The dust bin of a floor robot needs a top door that is also its handle. Datum: the robot's centre at floor level, y forward, z up.

The bin's outside is x ±95.5, y -65.5 to 14.5, and its rim is at z 73.1. A 2 mm foam gasket, glued under the door, should be squeezed to 1.4 on the rim and, behind y -46, on the top of the filter. Inside the bin, the filter's finger tab reaches forward to y -39 between x ±10, just below the rim's height, and the inlet flap, x ±34, lifts ahead of y -21. The robot's lid closes above at z 77.

At the front, lugs at x ±84 to ±90 have 2.2 mm holes for 2 mm steel pins, 12 mm long, at y 19, z 74.5. At the rear wall, catches at x ±66 are 7 mm wide, stick out 1.1 mm and have their undersides at z 60. Behind them the body leaves room to y -70.5 and down to z 54, from x ±57 to ±75. Round the lugs it leaves room to y 22, from x ±74 to ±91.

A full bin weighs up to 5 N and is lifted with one hand. The door must swing clear of falling dust, and the owner should see how full the bin is. We make 300,000 a year.

Seeing the dust asks for a clear plastic, and latches that bend at every emptying ask for a tough one: PC, injection moulded.

The plate is 2.2 mm thick, from z 74.5 to 76.7, which squeezes the gasket to 1.4 and stays under the lid. Two pockets, 22 x 20 and 14 mm deep, have inner faces 26 mm apart. Thumb and finger pinch the bridge between them, on small ribs.

The latches are loops, 16 mm wide and about 1.4 mm thick, whose windows drop over the catches. They bend about 1 mm over a length of 14.5 mm, a strain of 1.5 x 1.4 x 1 / 14.5² = 1%, which PC bears at a rounded root. A sharp inner corner between latch and plate would raise the strain there to two or three times as much, and PC that is bent at every emptying can crack from such a corner. So the corner is rounded by 0.5 mm. The rounding ends 0.9 mm above the bin's rim, but it takes the place of the gasket's outer edge: the gasket's designer is asked to cut the rear edge back by 0.5 mm, over 17 mm at each of the latches. Their flared tails give a fingertip something to lift.

The hinge knuckles sit outside the rim, beside the lugs, so the door swings right round and no hinge hole passes the gasket.

The model, in CadQuery:

```python
"""Bin door. With two finger pockets to lift the bin by, and two loop latches with flared tails. It swings right round, out of the dust's way."""

import math

import cadquery as cq

SIDES = (1, -1)
DRAFT = 0.6
BIN_HALF = 96
BIN_REAR = -66
BIN_FRONT = 15
BIN_ROUND = 2.5
DOOR_TOP = 76.7
DOOR_Z = 74.5
DOOR_AXIS_Y = 19
DOOR_PIN, DOOR_PIN_L, DOOR_KNUCKLE, DOOR_LUG = 2, 12, (75, 83.6), (84, 90)
LATCH_X = 66
LATCH_W = 16
LATCH_T = 1.3
LATCH_Z = 60
LATCH_FLARE = 3.6
LATCH_ROUND = 0.5  # in the root's inner corner, which is stretched at every opening
GRIP_SIZE, GRIP_AT, GRIP_DEEP = (22, 20), (24, -34), 14


def grips(by=0):
    """Both finger pockets in plan, grown by the given wall."""
    return (
        cq.Sketch()
        .push([(s * GRIP_AT[0], GRIP_AT[1]) for s in SIDES])
        .rect(GRIP_SIZE[0] + 2 * by, GRIP_SIZE[1] + 2 * by)
        .reset()
        .vertices()
        .fillet(4 + by)
    )


back, r = BIN_REAR + 0.4, DOOR_TOP - DOOR_Z

door = (
    cq.Workplane("XY", origin=(0, (BIN_REAR + BIN_FRONT) / 2, DOOR_Z))
    .rect(2 * BIN_HALF - 1, BIN_FRONT - BIN_REAR - 1)
    .extrude(DOOR_TOP - DOOR_Z)
    .edges("|Z")
    .fillet(BIN_ROUND + 0.1)
)

# finger pockets
cups = (
    cq.Workplane("XY", origin=(0, 0, DOOR_Z))
    .placeSketch(grips(1.8))
    .extrude(DOOR_TOP - GRIP_DEEP - 1.8 - DOOR_Z, taper=DRAFT)
)
pockets = (
    cq.Workplane("XY", origin=(0, 0, DOOR_TOP))
    .placeSketch(grips())
    .extrude(-GRIP_DEEP, taper=DRAFT)
)
ribs = (
    cq.Workplane("XY", origin=(0, 0, DOOR_TOP - GRIP_DEEP))
    .pushPoints([(s * (GRIP_AT[0] - GRIP_SIZE[0] / 2), GRIP_AT[1] + 3 * k) for s in SIDES for k in (-1.5, -0.5, 0.5, 1.5)])
    .circle(1.6 / 2)
    .extrude(DOOR_Z - DOOR_TOP + GRIP_DEEP, taper=DRAFT)
)
door = door.union(cups).cut(pockets).union(ribs)

# hinge knuckles
for s in SIDES:
    knuckle = (
        cq.Workplane("YZ", origin=(s * DOOR_KNUCKLE[0], 0, 0))
        .moveTo(BIN_FRONT - 1, DOOR_Z)
        .lineTo(BIN_FRONT - 1, DOOR_TOP)
        .lineTo(DOOR_AXIS_Y, DOOR_TOP)
        .threePointArc((DOOR_AXIS_Y + r * math.sqrt(0.5), DOOR_Z - r * math.sqrt(0.5)), (DOOR_AXIS_Y - r, DOOR_Z))
        .close()
        .extrude(s * (DOOR_KNUCKLE[1] - DOOR_KNUCKLE[0]))
    )
    pin_hole = (
        cq.Workplane("YZ", origin=(s * DOOR_KNUCKLE[1], DOOR_AXIS_Y, DOOR_Z))
        .circle((DOOR_PIN - 0.01) / 2)
        .extrude(s * (DOOR_LUG[1] - DOOR_PIN_L - 0.5 - DOOR_KNUCKLE[1]))
    )
    door = door.union(knuckle).cut(pin_hole)

# latches
tail = [(back - 0.15, LATCH_Z - 1.6), (back - LATCH_FLARE, LATCH_Z - 5.2), (back - LATCH_FLARE - 0.8, LATCH_Z - 4.2), (back - LATCH_T, LATCH_Z - 0.8)]
latch = (
    cq.Workplane("YZ", origin=(-BIN_HALF, 0, 0))
    .polyline([(back + 1, DOOR_TOP), (back + 1, DOOR_Z), (back, DOOR_Z), *tail, (back - LATCH_T - 0.2, DOOR_Z), (back - LATCH_T - 0.2, DOOR_TOP)])
    .close()
    .extrude(2 * BIN_HALF)
    .edges(cq.selectors.NearestToPointSelector((0, back, DOOR_Z)))
    .fillet(LATCH_ROUND)
)
latch_widths = (
    cq.Workplane("XY", origin=(0, back, DOOR_TOP))
    .pushPoints([(s * LATCH_X, 0) for s in SIDES])
    .rect(LATCH_W, 20)
    .extrude(LATCH_Z - 6 - DOOR_TOP, taper=DRAFT)
)
latch_windows = (
    cq.Workplane("XZ", origin=(0, back + 1, 0))
    .pushPoints([(s * LATCH_X, LATCH_Z + 1.95) for s in SIDES])
    .rect(8, 4.1)
    .extrude(4)
)
door = door.union(latch.intersect(latch_widths)).cut(latch_windows)

result = door
```
